Two upright vent screens meet at a right angle on a garden roof, and their ends stop 10 mm short of the corner. Below the bolt level the gap widens to 60 mm. We need a piece that closes the corner against rain and view.

Take the line where the screens' outer faces would cross, at bolt height, as datum. Each screen has one M6 rivet nut, 34 mm from that line, with its head 0.6 mm proud of the face. The vent slots start 90 mm from the line on one screen and 72 on the other, and must stay open. A hip cap rises to 93 below the datum, and a bracket comes down to 68 above it.

It carries nothing but wind, and is fitted from a ladder with one hand. 20,000 a year, please.

An angle of 1 mm galvanised steel, bent once, covers both faces. A progressive die makes it: one leg stays on the carrier strip while the other is bent up. Powder coat follows.

Each leg is 66 mm wide. That laps the 60 mm gap low down, yet leaves 8 mm to the nearest slot, so no vent area is lost. In height it runs from 90 below the bolts to 62 above them, which clears the hip cap by about 3 mm and the bracket by 6.

The legs lie on the heads of the rivet nuts, 0.6 mm off the screens.

One 7 mm hole per leg, 34 mm from the datum line, takes an M6 bolt with 1 mm of play. Two bolts in faces at right angles fix the cover fully, so it needs no other feature, and it can be held in one hand while the first bolt goes in.

The model, in CadQuery:

```python
"""Corner cover."""

import cadquery as cq

PLATE = 3
THIN = 1
BOLT_HOLE = 7
NUT_HEAD = 0.6
COVER_W, COVER_Z, COVER_BOLT, COVER_BOLT_Z = 66, (2510, 2662), 34, 2600

face = NUT_HEAD + THIN
bottom, top = (z - COVER_BOLT_Z for z in COVER_Z)
middle = (bottom + top) / 2

# Folded sheet; the inner radius is one thickness
cover = (
    cq.Workplane("XY", origin=(0, 0, bottom))
    .polyline([
        (face - COVER_W, -face),
        (face, -face),
        (face, COVER_W - face),
        (face - THIN, COVER_W - face),
        (face - THIN, THIN - face),
        (face - COVER_W, THIN - face),
    ])
    .close()
    .extrude(top - bottom)
    .edges(cq.selectors.NearestToPointSelector((face, -face, middle)))
    .fillet(2 * THIN)
    .edges(cq.selectors.NearestToPointSelector((face - THIN, THIN - face, middle)))
    .fillet(THIN)
)

# Bolt holes, one in each leg
cover = cover.cut(
    cq.Workplane("XZ", origin=(-COVER_BOLT, 0, 0)).circle(BOLT_HOLE / 2).extrude(PLATE)
).cut(
    cq.Workplane("YZ", origin=(0, COVER_BOLT, 0)).circle(BOLT_HOLE / 2).extrude(PLATE)
)

result = cover
```
